- Holds a small index plate beside a robot's turntable, so that a fitter can see when the waist stands at zero.
- Datum: the waist axis, with heights from the underside of the robot's foot.
- Below: the top of a connector box at 268 mm, 6 mm thick in all, with two 6.6 mm holes 32 mm apart across the radius, 313 mm from the axis. They can be reached from inside the box.
- Above: the index plate, its underside at 340 mm, held by two M4 screws 38 mm apart on the same centre.
- Inward: a lug on the turntable sweeps past with its end at a radius of 298 mm. The plate has to be read against it, so the gap should be a few millimetres.
- Loads: its own weight and a knock from a hand or tool.
- Dusty indoor hall; 120 a year.

The plate must stand 340 − 268 = 72 mm above the box and stay put when someone leans on it. A solid block does that in one piece. I saw it from 25 × 60 mm flat bar of mild steel and mill the sides as well as the two ends, as the section below isn't a stock size.

The section is 22 × 56 mm. Centred at 313 mm, its inner face stands at 302 mm, 4 mm clear of the lug. That is close enough to sight across. The 56 mm width leaves 9 mm from the outer M4 centres to the edge.

Both ends are faced, so the plate lies parallel to the box, and both are tapped. The M6 threads underneath are 13 mm deep; a 16 mm screw through the 6 mm of box top engages 10 mm. The M4 threads on top are 9 mm deep. Paint keeps off rust.

The model, in FreeCAD:

```python
"""Zero block.

The origin is the middle of its underside, 313 from the waist axis and 268 above the underside of the robot's foot.
x points away from the waist axis, and z up.
"""

import math
import FreeCAD as App
import Part
from FreeCAD import Vector

X = Vector(1, 0, 0)
Z = Vector(0, 0, 1)

PITCH = {3: 0.5, 4: 0.7, 5: 0.8, 6: 1, 8: 1.25, 10: 1.5, 12: 1.75, 16: 2}
TAP_DRILL = {3: 2.5, 4: 3.3, 5: 4.2, 6: 5, 8: 6.8, 10: 8.5, 12: 10.2, 16: 14}
DRILL_POINT = 140
ZERO_BLOCK = (22, 56, 72)
ZERO_SCREWS = ((0, -16), (0, 16))
INDEX_SCREWS = ((0, -19), (0, 19))


def cut(piece, cutter, place, points):
    """Takes the cutter away at each point of a face whose z looks out of the piece."""
    for x, y in points:
        at = place * App.Placement(Vector(x, y, 0), App.Rotation())
        piece = piece.cut(cutter.transformed(at.toMatrix()))
    return piece


def drilled_depth(m, depth):
    return depth + 3 * PITCH[m]


def tapped(m, depth):
    """A blind thread, with the tap drill's run-out and point."""
    r, floor = TAP_DRILL[m] / 2, drilled_depth(m, depth)
    thread = Part.makeCylinder(m / 2, depth, Vector(0, 0, 0), -Z)
    run_out = Part.makeCylinder(r, floor - depth, Vector(0, 0, -depth), -Z)
    point = Part.makeCone(r, 0, r / math.tan(math.radians(DRILL_POINT / 2)), Vector(0, 0, -floor), -Z)
    return thread.multiFuse([run_out, point]).removeSplitter()


BASE_UNDER = App.Placement(Vector(0, 0, 0), App.Rotation(X, 180))

thick, wide, high = ZERO_BLOCK
block = Part.makeBox(thick, wide, high, Vector(-thick / 2, -wide / 2, 0))
block = cut(block, tapped(4, 9), App.Placement(Vector(0, 0, high), App.Rotation()), INDEX_SCREWS)
block = cut(block, tapped(6, 13), BASE_UNDER, ZERO_SCREWS)

result = block
Part.show(result)
```
